Wanted: 60,000 identical pieces a year to close both ends of a steel toolbox's lid. Taking mid-depth, the seam and the box's outer end plane as zero, the lid's sheet wrapper starts 3 mm inside the end plane and measures 164 mm deep and 46 mm high outside, with 14 mm top corners. Below, the body's end carries a lip set 4.4 mm inside the end plane, 138 mm wide at its foot and 8 mm high, which this piece must pass outside each time the lid swings shut; it must not touch the body, because the lid is to rest on its front edge alone. Hands catch the lower edge when the lid is open, and the box lives on building sites in rain and dust.

This is a shallow drawn pan in 1 mm DC01, welded on and then powder coated. Its 11 mm rim laps the outside of the wrapper by 8 mm for spot welds. The top corners are 15 mm outside, one sheet over the wrapper's 14, and the face meets the rim in a 3 mm radius.

It is 45.8 mm high, so its lower edge stops 1.2 mm above the seam and the front edge alone takes the landing.

That lower edge is folded inward over 144 mm. The fold covers the body's lip with 3 mm to spare on each side at its foot, and gives the hand a rounded edge. It is 3 mm thick, which leaves 1.4 mm to the lip as the lid comes down. Small notches at the fold's ends let it turn without tearing the sheet beside it.

CAD program (FreeCAD, mm):

```python
"""Lid end, drawn upside down: x from mid-depth, y down from the lid's top (the seam is at y = 47), z inward from the box's end plane."""

import FreeCAD as App
import Part
from FreeCAD import Vector

DEPTH = 166
HEIGHT = 197
SEAM = 150  # height of the joint between body and lid
T = 1  # the shell's sheet
LID_R = 15
RIM, CAP_R = 11, 3  # an end cap's rim, which laps the wrapper by two spot welds' width of 4, and the radius of its edge
RIM_LAND = 3.5
LID_SLANT = 3
SEAM_GAP = 1.2
HEM, HEM_R = 3.7, 0.5  # hems on the front and end edges of body and lid
END_HEM_W = 144
RELIEF = 1.5
HEM_H, LID_END_H = HEM_R + T, HEIGHT - SEAM - SEAM_GAP


def pan(inset):
    """The outside (inset 0) or the inside (inset T) of an end cap as drawn, before it is trimmed: face on z = 0, open edge toward +y."""
    width = DEPTH - 2 * inset
    block = Part.makeBox(width, LID_END_H + RIM, 2 * RIM, Vector(-width / 2, inset, inset))
    corners = [e for e in block.Edges if e.BoundBox.ZLength > RIM and e.BoundBox.YMax < LID_R]
    block = block.makeFillet(LID_R - inset, corners)
    rim = [e for e in block.Edges if e.BoundBox.ZMax < CAP_R and e.BoundBox.YMin < LID_END_H]
    return block.makeFillet(CAP_R - inset, rim)


x, y = END_HEM_W / 2, LID_END_H - HEM_H

# A drawn pan, trimmed to its rim and along the corners of its open edge
up = Vector(0, 0, 1)
outline = Part.Wire([
    Part.makePolygon([
        Vector(x, y - T / 2, -1),
        Vector(x, y, -1),
        Vector(0, y, -1),
        Vector(0, -1, -1),
        Vector(DEPTH, -1, -1),
        Vector(DEPTH, LID_END_H, -1),
        Vector(x + RELIEF + 1, LID_END_H, -1),
    ]),
    Part.makeCircle(1, Vector(x + RELIEF + 1, LID_END_H - 1, -1), up, 90, 180),
    Part.makeLine(Vector(x + RELIEF, LID_END_H - 1, -1), Vector(x + RELIEF, y - T / 2, -1)),
    Part.makeCircle(T / 2, Vector(x + RELIEF - T / 2, y - T / 2, -1), up, 270, 360),
    Part.makeLine(Vector(x + RELIEF - T / 2, y - T, -1), Vector(x + T / 2, y - T, -1)),
    Part.makeCircle(T / 2, Vector(x + T / 2, y - T / 2, -1), up, 180, 270),
])
half = Part.Face(outline).extrude(Vector(0, 0, RIM + 1))
trim = half.fuse(half.mirror(Vector(0, 0, 0), Vector(1, 0, 0))).removeSplitter()

slant = Part.Face(Part.makePolygon([
    Vector(-DEPTH, LID_END_H, RIM_LAND),
    Vector(-DEPTH, LID_END_H, RIM),
    Vector(-DEPTH, LID_END_H - LID_SLANT, RIM),
    Vector(-DEPTH, LID_END_H, RIM_LAND),
])).extrude(Vector(2 * DEPTH, 0, 0))

# The middle of the open edge is hemmed inward
profile = Part.Wire([
    Part.Arc(Vector(-x, y, 0), Vector(-x, y + HEM_H, HEM_H), Vector(-x, y, 2 * HEM_H)).toShape(),
    Part.makePolygon([
        Vector(-x, y, 2 * HEM_H),
        Vector(-x, y - HEM, 2 * HEM_H),
        Vector(-x, y - HEM, 2 * HEM_H - T),
        Vector(-x, y, 2 * HEM_H - T),
    ]),
    Part.Arc(Vector(-x, y, 2 * HEM_H - T), Vector(-x, y + HEM_R, HEM_H), Vector(-x, y, T)).toShape(),
    Part.makeLine(Vector(-x, y, T), Vector(-x, y, 0)),
])
hem = Part.Face(profile).extrude(Vector(2 * x, 0, 0))

result = pan(0).cut(pan(T)).common(trim).cut(slant).fuse(hem).removeSplitter()
Part.show(result)
```
